A phone holder tilts in 15° notches. Your part turns with the holder and clicks over a fixed toothed ring.

Datum: the pin's axis and the mid-plane of the teeth, with the ring to the right.
- Ring: PA6, 24 V-shaped face teeth with 45° flanks, between 2.2 and 3.6 mm radius, their tips 0.17 mm past the mid-plane. With the holder in a notch, one tooth points 5° above straight back, as measured from the holder.
- Pin: 3.6 mm steel.
- Spring: 5.3 mm outside, 0.7 mm wire. It pushes right with 21 N, its end 4.8 mm left of the datum.
- Holder: a slot 1.92 mm high, centred 1.5 above the axis, between 8 and 10.6 mm behind it and from 0.2 to 4.2 left of the datum. It alone turns your part; play must stay under 1°.
- Room round the pin: 4 mm radius, except towards the slot.

Torque reaches about 120 N mm as it clicks over. It must slide freely under that load. We need 50,000 a year.

Acetal slides well on the steel pin and wears well against the nylon ring. The part is moulded with its pull along the pin, so teeth, bore and spring seat need no slides.

The teeth copy the ring's: 24, at 45°, between the same radii. Tip on tip, the cam moves back 0.34 mm, and the slot leaves 0.7 behind the tail.

The tail reaches 10.2 mm from the pin. At that lever 120 N mm is only 12 N, so friction in the slot stays small beside the 21 N spring. The slot's 0.12 mm of play becomes 0.7°. The tail is 3 mm wide and 1.8 high where it enters the slot, and deepens towards the hub; bending there is about 12 × 2.7 / 1.6 = 20 MPa.

The hub is 5.8 mm long, of which about 4 guide it on the pin. A cup 1 mm deep in its back centres the spring.

The model, in CadQuery:

```python
"""Detent cam. Turns with the cradle by its tail, and slides back over the ring's teeth; the middle of its own is at x = 0. A cup in its back takes the spring."""

from math import cos, pi, radians, sin, tan
import cadquery as cq

cradle_lean = 5
pin_d = 3.6
pin_play = 0.15
notches = 24
notch_tip = 0.17
notch_r = 2.2
cam_r, cam_l, cam_hub, cam_cup = 3.6, 5.8, 0.5, 1
tail_y = 10.2
tail_z = 1.5
tail_t = 1.8
tail_w = 3
keel_y = 8
detent_d = 5.3


def polar(r, angle):
    return r * cos(radians(angle)), r * sin(radians(angle))


def notch_groove(angle):
    """A V groove between face teeth at x = 0 that look along X."""
    dip = tan(pi / notches) / 2
    y, z = polar(1, angle)
    along = cq.Vector(-dip, y, z)
    plane = cq.Plane(origin=along * 1.5, xDir=(0, z, -y), normal=along)
    up = plane.yDir.x
    return (
        cq.Workplane(plane)
        .polyline([(0, 0), (0.6, 0.6 * up), (-0.6, 0.6 * up)])
        .close()
        .extrude(cam_r - 1.1)
    )


bore, cup, low, high = (pin_d + pin_play) / 2, detent_d / 2 + 0.05, tail_z - tail_t / 2, tail_z + tail_t / 2

tail = (
    cq.Workplane("YZ")
    .workplane(offset=-cam_hub)
    .polyline([
        (2, -2.6), (keel_y - 0.5, low), (tail_y - 0.3, low), (tail_y, low + 0.3),
        (tail_y, high - 0.3), (tail_y - 0.3, high), (2, high),
    ])
    .close()
    .extrude(-tail_w)
)

cam = (
    cq.Workplane("XY")
    .polyline([
        (-0.3, bore), (-0.3, notch_r), (notch_tip, notch_r), (notch_tip, cam_r),
        (-cam_hub, cam_r), (-cam_l, cam_r - 0.05), (-cam_l, cup), (cam_cup - cam_l, cup),
        (cam_cup - cam_l, bore + 0.3), (cam_cup - cam_l + 0.3, bore),
    ])
    .close()
    .revolve(360, (0, 0, 0), (1, 0, 0))
    .union(tail)
)

for k in range(notches):
    cam = cam.cut(notch_groove(cradle_lean + k * 360 / notches))

result = cam
```
